Pallets are pushed into place by truck, and this piece stops them sideways. x runs along it from its entry end, y = 0 is the face that the pallet touches, +y leads away from the pallet, and z = 0 is the concrete floor.

- A flared lead-in is welded on at x = 0.
- An end stop of 5 mm sheet butts against the pallet's face between x = 910 and 915, and is welded there.
- A light beam crosses the face at 45°, at x = 810 and z = 51. Leave it a free way 40 mm wide and 22 mm high. Its sensor's cover is welded on behind.
- Behind the face, 100 mm are free.
- Pallets are 144 mm high; stay under 120 mm, below the load.
- A truck may shove with 1 kN, at any height and anywhere along the piece.
- Concrete screws of 12 mm, with flanged heads 24 mm across, hold it to the floor.
- Wet floors; 120 a year.

A shove at the top wants to bend the upright and lift the foot. A folded angle of 5 mm stainless 304, with ribs at its anchors, resists both, and welds readily to its neighbours.

The upright is 90 mm high. Spread at 45°, 1 kN at its top edge gives 3F/t² = 3 × 1,000 / 25 = 120 MPa, against a yield of about 210. The foot reaches 55 mm back, away from the pallet. Its two anchor holes, 500 mm apart, lie 34 mm behind the face, so the piece tips about an edge 21 mm beyond them. If one anchor takes it all, it pulls 1,000 × 90 / 21 = 4.3 kN, and a plain foot, with some 52 mm of width beside the hole, would see 90,000 × 6 / (52 × 25) = 415 MPa, twice the yield, and bend. So two triangular ribs of 5 mm sheet, 50 × 50 mm, are welded into the angle at each anchor, one on each side of the hole. They stand 40 mm apart from middle to middle, which leaves 35 mm for the screw's 24 mm head, and their corners are cut back 10 mm to clear the fold. At the hole they are still 21 mm high, and by themselves see 90,000 × 6 / (2 × 5 × 21²) = 122 MPa; the foot between them, held at both ribs, sees 4,300 × 40 / 8 × 6 / (36 × 25) = 143 MPa.

The beam passes through a slot of 78 × 26 mm. Its ends are round, so over the beam's 22 mm height it is 66 mm long; at 45° through 5 mm sheet, (66 − 5) × 0.71 = 43 mm stays clear. The strip above the slot, 26 mm high, sees about 90 MPa from the same shove.

The length of 915 mm covers the end stop's edge. A laser cuts the blank and the four ribs, one fold shapes the angle, and the ribs are then welded in.

The model, in CadQuery:

```python
"""Right side guide."""

import cadquery as cq

CLEAR = {3: 3.4, 4: 4.5, 5: 5.5, 6: 6.6, 8: 9, 10: 11, 12: 13.5}
HEAVY_T, HEAVY_R = 5, 6.5  # sheet and inside radius
ANCHOR_D = 12
GUIDE_H = 90
GUIDE_FOOT = 55
GUIDE_KINK = -329
GUIDE_END = 581
SIGHT_AT, SIGHT_L, SIGHT_W, SIGHT_Z = 100, 78, 26, 51  # the slot for the light beam: how far before the end stop's face, length, width, and height over the floor
GUIDE_ANCHORS = (-250, 250)
ANCHOR_IN = 34
RIB_APART, RIB_CUT = 40, 10  # the two ribs at each anchor, from middle to middle; their corners are cut back so far to clear the fold


def guide_angle(length, sight, anchors):
    """An angle along +x, with the pallet's side on y = 0 and its foot toward +y."""
    angle = (
        cq.Workplane("YZ")
        .polyline([(0, 0), (GUIDE_FOOT, 0), (GUIDE_FOOT, HEAVY_T), (HEAVY_T, HEAVY_T), (HEAVY_T, GUIDE_H), (0, GUIDE_H)])
        .close()
        .extrude(length)
        .edges("|X and <Y and <Z")
        .fillet(HEAVY_R + HEAVY_T)
        .edges(cq.selectors.NearestToPointSelector((length / 2, HEAVY_T, HEAVY_T)))
        .fillet(HEAVY_R)
    )
    slot = cq.Workplane("XZ").center(sight, SIGHT_Z).slot2D(SIGHT_L, SIGHT_W).extrude(-HEAVY_T)
    angle = (
        angle.cut(slot)
        .copyWorkplane(cq.Workplane("XY", origin=(0, 0, HEAVY_T)))
        .pushPoints([(x, ANCHOR_IN) for x in anchors])
        .hole(CLEAR[ANCHOR_D], HEAVY_T)
    )
    for x in anchors:
        for middle in (x - RIB_APART / 2, x + RIB_APART / 2):  # welded in, so that the foot doesn't bend at the anchor
            rib = (
                cq.Workplane("YZ", origin=(middle, 0, 0))
                .polyline([(HEAVY_T + RIB_CUT, HEAVY_T), (GUIDE_FOOT, HEAVY_T), (HEAVY_T, GUIDE_FOOT), (HEAVY_T, HEAVY_T + RIB_CUT)])
                .close()
                .extrude(HEAVY_T / 2, both=True)
            )
            angle = angle.union(rib)
    return angle


result = guide_angle(GUIDE_END + HEAVY_T - GUIDE_KINK, GUIDE_END - SIGHT_AT - GUIDE_KINK, [y - GUIDE_KINK for y in GUIDE_ANCHORS])
```
